Parents reach a toy's three AA cells through the back of its head, an ellipsoid about (0, 0, 115.3) with half axes of 42.3 across, 35 to the rear and 40 upward (mm; y forward, z from the floor), and this cover closes the opening, 66.4 wide and from z = 84.3 to 145.2. A ledge 2.1 mm under the skin backs the cover; at the top it has a window, 16 wide and from z = 140 to 144.6. Under the opening's top edge the head has two pockets, 5.6 wide and centred at x = ±5.4, whose roof slopes up and inward at 42 degrees from y = −19.5, z = 144.63; at the bottom it has a boss for a 2.6 mm screw at z = 89, with its face at y = −17, in a recess 7.6 wide. The cells lie across at z = 101, 116 and 131 with their backs at y = −15.15 and must stay seated when the toy is shaken; only a tool may open the cover, no part may come loose from it, and 200,000 are needed each year.

With one screw at the bottom, the top must hold by shape. Two rigid toes, 4.8 mm wide and 1.8 mm thick, reach into the head's pockets and bear on their sloping roof. A flexing clip could be pried open; these cannot move until the screw is out. Then the cover tips out at the bottom and drops off its toes.

It is moulded in ABS, 2 mm thick, and continues the head's curve with a gap of 0.15 mm. The top edge is notched over the toes, so that the mould can reach them and no slide is needed.

The screw sits in a well inside a tube of 7.3 mm. The tube ends 0.5 mm short of the boss, which leaves room for a retaining washer on the thread, so the screw stays with the cover.

Two upright ribs, 34 mm long at x = ±12, cross all three cells and end 0.35 mm behind them. They keep the cells from jumping out of their contacts.

CAD program (CadQuery, mm):

```python
"""Hatch."""

from math import atan2, cos, hypot, radians, sin, sqrt, tan
import cadquery as cq

LEFT, RIGHT = -1, 1  # as seen from behind
SIDES = (LEFT, RIGHT)
WALL = 2  # shells of head and body
RIB_DRAFT = 0.6
GAP = 0.15  # round covers and inlays
BIG_CLEAR = 2.9
BIG_WELL = 5.2
WELL_FLOOR = 1.6
WELL_WALL = 1.3
WELL_MOUTH_R = 0.25  # the wells are rounded where they open to the skin
HEAD_Z, HEAD_W, HEAD_H, HEAD_L = 115.3, 42.3, 40, 35
HATCH = [(0, 145.2), (10, 144.8), (20, 143.1), (27.5, 140.3), (29.9, 137), (32, 129), (33.2, 117), (33, 106), (31.3, 96.5), (28, 90.8), (20, 86.4), (10, 84.7), (0, 84.3)]
HATCH_SCREW_Z, HATCH_SEAT_Y, HATCH_TUBE_D = 89, -17.5, 7.3
HATCH_NOTCH_W, HATCH_NOTCH_Z = 16.6, 144.5  # the seam is wider over the toes
TOE_ROOT = (-19.5, HATCH_NOTCH_Z)
TOE_ANGLE = 42
TOE_L = 2.2
TOE_T = 1.8
TOE_W = 4.8
TOE_STEM = 2.4
TOE_SPAN = 15.6  # over both toes
CELL_Z = 116
HATCH_RIB_X = 12
HATCH_RIB_Y = -15.5
HATCH_RIB_L = 34


def peg_y(d, at, y0, y1, draft=RIB_DRAFT):
    """A round post or hole that is d across at y0 and widens by the draft toward y1, further back."""
    length = y0 - y1
    start, way = cq.Vector(at[0], y0, at[1]), cq.Vector(0, -1, 0)
    if not draft:
        return cq.Solid.makeCylinder(d / 2, length, start, way)
    return cq.Solid.makeCone(d / 2, d / 2 + length * tan(radians(draft)), length, start, way)


def rib(width, height, at, y0, y1, draft=RIB_DRAFT):
    """A rectangular rib or pocket that has its size at y0 and widens by the draft toward y1, further back."""
    length = y0 - y1
    grow = length * tan(radians(draft))
    return (
        cq.Workplane("XZ", origin=(at[0], y0, at[1]))
        .rect(width, height)
        .workplane(offset=length)
        .rect(width + 2 * grow, height + 2 * grow)
        .loft(ruled=True)
    )


def mirrored(half):
    """The whole of a symmetric curve, from the half that starts on the centre line."""
    return [(-x, z) for x, z in half[:0:-1]] + list(half)


def beside(points, by):
    """The points of a parallel closed curve, to the left of the given one."""
    moved = []
    for k, (x, y) in enumerate(points):
        a, b = points[k - 1], points[(k + 1) % len(points)]
        run = hypot(b[0] - a[0], b[1] - a[1])
        moved.append((x - by * (b[1] - a[1]) / run, y + by * (b[0] - a[0]) / run))
    return moved


def skull(inset=0.0):
    """The ball of the head, an ellipsoid with its poles at the front and rear."""
    ball = cq.Solid.makeSphere(1, angleDegrees1=-90, angleDegrees2=90)
    stretch = cq.Matrix([
        [0, -(HEAD_W - inset), 0, 0],
        [0, 0, HEAD_L - inset, 0],
        [-(HEAD_H - inset), 0, 0, HEAD_Z],
        [0, 0, 0, 1],
    ])
    return ball.transformGeometry(stretch)


def hatch_field(more):
    """A cone from the head's centre through the hatch's outline, so that the edges stand square to the skin."""
    bearings = []
    for x, z in mirrored(HATCH)[1:]:
        up = z - HEAD_Z
        off = hypot(x, up)
        depth = HEAD_L * sqrt(1 - (x / HEAD_W) ** 2 - (up / HEAD_H) ** 2)
        arc = HEAD_H * atan2(off, depth)
        bearings.append((x / off * arc, up / off * arc))
    rays = []
    for x, y in beside(bearings, more):
        arc = hypot(x, y)
        slope = tan(arc / HEAD_H)
        rays.append((x / arc * slope, y / arc * slope))
    sections = []
    for depth in (4, 40):
        points = [cq.Vector(x * depth, -depth, HEAD_Z + y * depth) for x, y in rays]
        edge = cq.Edge.makeSpline(points, periodic=True, parameters=list(range(len(points) + 1)))
        sections.append(cq.Wire.assembleEdges([edge]))
    return cq.Solid.makeLoft(sections, True)


def toe(hand):
    """A toe of the hatch."""
    c, s = cos(radians(TOE_ANGLE)), sin(radians(TOE_ANGLE))
    tip = (TOE_ROOT[0] + c * TOE_L, TOE_ROOT[1] + s * TOE_L)
    heel = (tip[0] + s * TOE_T, tip[1] - c * TOE_T)
    low = HATCH_NOTCH_Z - TOE_STEM
    return (
        cq.Workplane("YZ", origin=(hand * (TOE_SPAN - TOE_W) / 2, 0, 0))
        .polyline([TOE_ROOT, (TOE_ROOT[0], low), (heel[0] - c * (heel[1] - low) / s, low), heel, tip])
        .close()
        .extrude(TOE_W / 2, both=True)
    )


def on_mouth(edge):
    """Whether an edge runs round the screw well."""
    return all(
        abs(hypot(p.x - screw[0], p.z - screw[1]) - BIG_WELL / 2) < WELL_WALL / 3
        for p in edge.positions([0, 0.3, 0.7])
    )


screw = (0, HATCH_SCREW_Z)

# screw well, ribs over the cells and the stem of the toes
inside = cq.Workplane(obj=peg_y(HATCH_TUBE_D, screw, HATCH_SEAT_Y, -40))
for hand in SIDES:
    inside = inside.union(rib(1, HATCH_RIB_L, (hand * HATCH_RIB_X, CELL_Z), HATCH_RIB_Y, -40))
inside = inside.union(
    rib(TOE_SPAN, TOE_STEM, (0, HATCH_NOTCH_Z - TOE_STEM / 2), TOE_ROOT[0], -30, draft=0.5)
)
inside = inside.intersect(cq.Workplane(obj=skull(WALL / 4)))

# the wide seam at the top of the hatch, through which the mould reaches its toes
hatch_notch = rib(HATCH_NOTCH_W, 6, (0, HATCH_NOTCH_Z + 3), TOE_ROOT[0], -30, draft=0.5)

hatch = (
    cq.Workplane(obj=skull())
    .intersect(cq.Workplane(obj=hatch_field(-GAP)))
    .cut(cq.Workplane(obj=skull(WALL)))
    .union(inside)
    .cut(hatch_notch)
)
for hand in SIDES:
    hatch = hatch.union(toe(hand))

# the well for the screw's head, and the hole through its floor
hatch = (
    hatch
    .cut(cq.Workplane(obj=peg_y(BIG_WELL, screw, HATCH_SEAT_Y - WELL_FLOOR, -40, 0.55)))
    .cut(cq.Workplane(obj=peg_y(BIG_CLEAR, screw, HATCH_SEAT_Y + 1, HATCH_SEAT_Y - WELL_FLOOR - 1, 0)))
)
hatch = hatch.edges("%BSPLINE").filter(on_mouth).fillet(WELL_MOUTH_R)

result = hatch
```
